- Takes dusty air from a feeder tube above it and passes it to a flexible hose below. It rides on a robot's carriage.
- Datum: the centre of the feeder's 50 mm port, which faces down in the underside of an 88.9 square tube.
- Hose union: M32 thread, pointing down, 165 outboard of the datum. Its nut, 40 across flats, goes on from inside.
- A swinging linkage sweeps past 331 outboard of the datum.
- A towing arm is welded to the duct's rear face near the union. Allow a 50 N pull, 335 below the duct's middle.
- Dust that settles must be removable.
- One per robot, 20 a year.

I use the feeder's own size, 88.9 square tube with a 3.175 wall. It lies flat under the feeder for welding and gives the towing arm a flat face. The pull makes only 50 × 0.335 = 17 N m.

Inside it is 82.5 square, about 14 times the area of a 25 mm hose, so the air slows and some dust will settle. Both ends are therefore left open for push-in plugs. The outer end also lets a hand reach the union's nut, 150 in.

The length is 365, from 50 inboard of the port to 315 outboard. With a plug's 5 mm head that leaves 11 to the linkage. A 50 hole in the top matches the feeder's port, and a 32.5 hole in the underside takes the union. Sawing and two drilled holes make the part, and S235 welds to its neighbours.

The model, in CadQuery:

```python
"""Left exhaust duct. The origin is the tube's middle, with +X inboard and +Z up; the feeder's port is centred on X = 132.5, Z = 44.45.
FEEDER_X, HOSE_X, DUCT_FROM and DUCT_TO are measured from the robot's middle."""

import cadquery as cq

FEEDER_X = -990
PORT = 50
DUCT, DUCT_WALL, DUCT_CORNER, DUCT_FROM, DUCT_TO = 88.9, 3.175, 6, -1305, -940  # the duct ends inboard of the linkage's sweep
DUCT_LENGTH = DUCT_TO - DUCT_FROM
HOSE_X = -1155
DUCT_MIDDLE = DUCT_FROM + DUCT_LENGTH / 2
OUTLET = 32.5


def box_section(length, width, height, wall, corner):
    outside = cq.Workplane("XY").box(length, width, height).edges("|X").fillet(corner)
    inside = (
        cq.Workplane("XY")
        .box(length, width - 2 * wall, height - 2 * wall)
        .edges("|X")
        .fillet(corner - wall)
    )
    return outside.cut(inside)


def make_left_exhaust_duct():
    tube = box_section(DUCT_LENGTH, DUCT, DUCT, DUCT_WALL, DUCT_CORNER)
    # each cutter starts inside the tube, so it opens one wall only
    port = cq.Workplane("XY", origin=(FEEDER_X - DUCT_MIDDLE, 0, 0)).circle(PORT / 2).extrude(DUCT)
    outlet = cq.Workplane("XY", origin=(HOSE_X - DUCT_MIDDLE, 0, 0)).circle(OUTLET / 2).extrude(-DUCT)
    return tube.cut(port).cut(outlet)


result = make_left_exhaust_duct()
```
